The open side of a robot's elbow housing has to be closed by a part that also holds the joint's second bearing stub. Coordinates are x forward and z up from the elbow axis. The stub has a 28.04 mm shank and carries up to 0.6 kN. The housing offers M4 threads at −55, 47; 22, 86; and ±27, −28, and 4 mm pins at 0, −39 and −12, 86.

The upper arm sweeps past 6 mm from the housing's face, which steps out by 5 mm forward of x 46. A 6 mm wide belt crosses at x 39 between z 43 and 70, and two motor cables cross near x −38, at z 55 and 68. Fitters must reach an earth screw at −35, 40 and a cable tie at −4, 28 behind it. A motor bracket needs M3 threads at 4, 50 and 4, 74, and a 4 mm setting pin passes at −13, −28. Make 400 a year.

Everything here lies in one plane, so I laser-cut the blank from 6061 plate and mill the bores. At 5 mm thick it leaves 1 mm to the passing arm, and for the same reason the four M4 screws are countersunk.

The stub presses into a 28 mm bore, which must stay in line with the reducer on the far side. One pin enters a reamed 4 mm hole. The other enters a slot 4.02 mm wide, with 0.3 mm of play each way along the line between the pins. The plate is then located without fighting the spacing error of two round holes.

A notch open to the front edge, from z 38 to 76, lets the belt through and gives access to its pulley. A closed window, 39 × 41 mm, passes the motor cables and lets fingers reach the earth screw and, at a slant, the cable tie. The bracket's M3 threads stand in the web between the two openings.

The part in CadQuery (millimetres):

```python
"""Elbow side plate."""

import math
import cadquery as cq

LEAD_IN = 0.5
SLOT_WIDTH, SLOT_PLAY = 4.02, 0.3  # for the second 4 mm dowel of a pair: close across the line between the two, free each way along it
CLEARANCE = {2: 2.2, 2.5: 2.9, 3: 3.4, 4: 4.5, 5: 5.5, 8: 8.4}
COUNTERSINK = {3: 6.72, 4: 8.96, 5: 11.2}


def side(y):
    return cq.Workplane("XZ", origin=(0, y, 0))


def wraps(circles):
    """A string drawn anticlockwise round circles (u, v, r): centre, radius, first and last angle of each arc."""
    ways = [math.atan2(b[1] - a[1], b[0] - a[0]) - math.acos((a[2] - b[2]) / math.dist(a[:2], b[:2]))
            for a, b in zip(circles, circles[1:] + circles[:1])]
    arcs = []
    for k, (u, v, r) in enumerate(circles):
        sweep = (ways[k] - ways[k - 1]) % math.tau
        arcs.append((u, v, r, ways[k - 1], ways[k - 1] + sweep))
    return arcs


def outline(circles, plane):
    arcs = [[(u + r * math.cos(t), v + r * math.sin(t)) for t in (a, (a + b) / 2, b)] for u, v, r, a, b in wraps(circles)]
    start, middle, end = arcs[0]
    sketch = plane.moveTo(*start).threePointArc(middle, end)
    for start, middle, end in arcs[1:]:
        sketch = sketch.lineTo(*start).threePointArc(middle, end)
    return sketch.close()


ORIGIN_PIN = 4
DOWEL = 4

HALF_WIDTH, SIDE_PLATE = 40, 5  # half the elbow's width over this plate, and the plate's thickness; y = 0 is the elbow's middle
OPEN_SIDE = SIDE_PLATE - HALF_WIDTH
JOURNAL_FIT = 28
J3_ORIGIN = (-13, -28)

ELBOW_STEP = 46
ELBOW_PLATE = [(0, 0, 44.8), (ELBOW_STEP - 5.5, -0.5, 5), (ELBOW_STEP - 5.5, 87, 5), (-42, 81, 11), (-48, 66, 16.3), (-50, 46, 12.3)]
ELBOW_SCREWS, ELBOW_DOWELS = [(-55, 47), (22, 86), (-27, -28), (27, -28)], [(0, -39), (-12, 86)]
ROLL_MOTOR = (-66.2, 62)
BRACKET_SCREWS = [(4, ROLL_MOTOR[1] - 12), (4, ROLL_MOTOR[1] + 12)]
ELBOW_WINDOWS = [(14, ELBOW_STEP + 8, 38, 76, 4.5), (-46, -7, 35, 76, 6)]  # the notch for the belt and a way to its pulley, and the window for motor cables and for fingers to cable tie and earth screw

# The plate, with a bored seat and its lead-in
part = (
    outline(ELBOW_PLATE, side(OPEN_SIDE))
    .extrude(SIDE_PLATE)
    .copyWorkplane(side(-HALF_WIDTH))
    .pushPoints([(0, 0)])
    .hole(JOURNAL_FIT)
    .faces(">Y")
    .edges(cq.selectors.NearestToPointSelector((0, OPEN_SIDE, 0)))
    .chamfer(LEAD_IN)
)

for u0, u1, v0, v1, r in ELBOW_WINDOWS:
    window = (
        side(OPEN_SIDE)
        .center((u0 + u1) / 2, (v0 + v1) / 2)
        .rect(u1 - u0, v1 - v0)
        .extrude(SIDE_PLATE)
        .edges("|Y")
        .fillet(r)
    )
    part = part.cut(window)

# A reamed hole places the piece on its first dowel, and a slot clocks it on the second
first, second = ELBOW_DOWELS
slot_angle = math.degrees(math.atan2(second[1] - first[1], second[0] - first[0]))

result = (
    part.copyWorkplane(side(-HALF_WIDTH))
    .pushPoints(ELBOW_SCREWS)
    .cskHole(CLEARANCE[4], COUNTERSINK[4], 90)
    .copyWorkplane(side(-HALF_WIDTH))
    .pushPoints([first])
    .hole(DOWEL)
    .copyWorkplane(side(-HALF_WIDTH))
    .pushPoints([second])
    .slot2D(SLOT_WIDTH + 2 * SLOT_PLAY, SLOT_WIDTH, slot_angle)
    .cutBlind(-SIDE_PLATE)
    .copyWorkplane(side(-HALF_WIDTH))
    .pushPoints([J3_ORIGIN])
    .hole(ORIGIN_PIN)
    .copyWorkplane(side(-HALF_WIDTH))
    .pushPoints(BRACKET_SCREWS)
    .hole(3)
)
```
